- Fixed axle on which a field robot's driven wheel turns. The motor sits behind the fork arm, and its shaft runs through the axle to the wheel's gearbox.
- Datum: the arm's wheel side; distances toward the wheel.
- Arm: 20 mm thick, 60 mm bore, six 13.5 mm holes on a 108 mm circle. The motor's spigot fills 11 mm of the bore from behind, and a sealing ring needs 3 mm between the two.
- Motor shaft: 19 mm, must not touch. It is pushed through from behind with the gearbox's key in place, 6 mm wide and 2.5 mm proud.
- Taper bearings 60 × 110 × 23.75 at 39 to 62.75 and 79.25 to 103, with a 70 mm spacer between their inner rings from 61 to 81, then a tab washer and an M60 × 2 nut. The gearbox leaves room to 120.
- Seal lip 90 mm, at 22 to 34.
- Loads: 9.3 kN up from the wheel at 125; 3.7 kN sideways at the soil, 290 mm below the axis.
- 80 a year, in mud.

I assume that the axle carries the wheel alone. At the bearing shoulder, 39 mm out, weight gives 9.3 kN × 86 mm and the side force 3.7 kN × 290 mm, together about 1.9 kN m.

The motor shaft needs a hole through the middle. At 25 mm it leaves 3 mm all round and costs only 3% of the section's strength, because the metal near the axis does little. It can't be smaller: the key's corners reach 12.4 mm from the axis and pass with 0.1 mm to spare. The stress is about 90 MPa, and some 210 MPa in the 1.8 mm root radius. That calls for 42CrMo4, hardened and ground.

It is turned from bar, 123 mm long. The pilot is 6 mm long, which leaves exactly the 3 mm that the sealing ring needs. Behind it stands a 132 × 18 mm flange, tapped M12 right through. The bearing seat is 0.02 mm under size, so the inner rings slide on by hand and the nut clamps them hard against the spacer. The spacer's length, faced to suit each pair, sets the bearings' play; without it the nut would crush the rollers against their races. A slot across the thread takes the washer's tab.

The model, in OpenSCAD:

```openscad
// Spindle.

$fn = 180;

LEAD_IN = 0.6;  // chamfer on turned edges, bores and spigots
PILOT_PLAY = 0.04;  // a spigot is this much under its bore
CONE_PLAY = 0.02;  // taper cones slide on g6 seats, over a 6g thread
THREAD_PLAY = 0.05;
AXLE_PILOT = 60;
AXLE_PILOT_L = 6;
AXLE_FLANGE_D = 132;
AXLE_FLANGE_T = 18;
AXLE_PCD = 108;
SEAL_D = 90;
TAPER_BORE = 60;
TAPER_AT = 39;
TAPER_SHOULDER = 70;  // on the shaft
ROOT_R = 1.8;  // at the shaft's shoulders; a 30212 clears 2
NUT_T = 11;
TAB_SLOT_W = 8;
TAB_SLOT_R = 27.5;
SPINDLE_NUT_AT = 103;
SPINDLE_BORE = 25;

AXLE_SCREWS = 6;
AXLE_SCREW_D = 12;
SPINDLE_END = SPINDLE_NUT_AT + NUT_T + 3;
eps = 0.01;

// Profile points (radius, z), going up the outside.
function lower_edge(d, z) = [[d / 2 - LEAD_IN, z], [d / 2, z + LEAD_IN]];
function upper_edge(d, z) = [[d / 2, z - LEAD_IN], [d / 2 - LEAD_IN, z]];
function root(d, z) = [
    for (a = [270 : -5 : 180])
        [d / 2 + ROOT_R + ROOT_R * cos(a), z + ROOT_R + ROOT_R * sin(a)]
];

// Pilot, flange, seal track, shoulder, bearing seat, relief and the M60 x 2 thread.
module turned() {
    pilot_d = AXLE_PILOT - PILOT_PLAY;
    seat_d = TAPER_BORE - CONE_PLAY;
    relief_d = TAPER_BORE - 3;
    thread_d = TAPER_BORE - THREAD_PLAY;
    bore_r = SPINDLE_BORE / 2;

    rotate_extrude()
        polygon(concat(
            lower_edge(pilot_d, -AXLE_PILOT_L),
            [[pilot_d / 2, 0]],
            lower_edge(AXLE_FLANGE_D, 0),
            upper_edge(AXLE_FLANGE_D, AXLE_FLANGE_T),
            [[SEAL_D / 2, AXLE_FLANGE_T]],
            upper_edge(SEAL_D, TAPER_AT - 3),
            root(TAPER_SHOULDER, TAPER_AT - 3),
            upper_edge(TAPER_SHOULDER, TAPER_AT),
            root(seat_d, TAPER_AT),
            upper_edge(seat_d, SPINDLE_NUT_AT - 5),
            [[relief_d / 2, SPINDLE_NUT_AT - 5], [relief_d / 2, SPINDLE_NUT_AT - 1]],
            lower_edge(thread_d, SPINDLE_NUT_AT - 1),
            upper_edge(thread_d, SPINDLE_END),
            // back down the bore
            [
                [bore_r + LEAD_IN, SPINDLE_END],
                [bore_r, SPINDLE_END - LEAD_IN],
                [bore_r, -AXLE_PILOT_L + LEAD_IN],
                [bore_r + LEAD_IN, -AXLE_PILOT_L]
            ]
        ));
}

module axle_screw_holes() {
    for (k = [0 : AXLE_SCREWS - 1])
        rotate([0, 0, 30 + 360 * k / AXLE_SCREWS])
            translate([AXLE_PCD / 2, 0, -eps])
                cylinder(d = AXLE_SCREW_D, h = AXLE_FLANGE_T + 2 * eps);
}

// For the locking washer's inner tab, toward -x.
module tab_slot() {
    // From the relief out past the thread's end.
    low = SPINDLE_NUT_AT - 0.5;
    high = SPINDLE_NUT_AT + NUT_T + TAB_SLOT_W;
    hull()
        for (z = [low, high])
            translate([-TAB_SLOT_R, 0, z])
                rotate([0, -90, 0])
                    cylinder(d = TAB_SLOT_W, h = TAB_SLOT_W);
}

difference() {
    turned();
    axle_screw_holes();
    tab_slot();
}
```
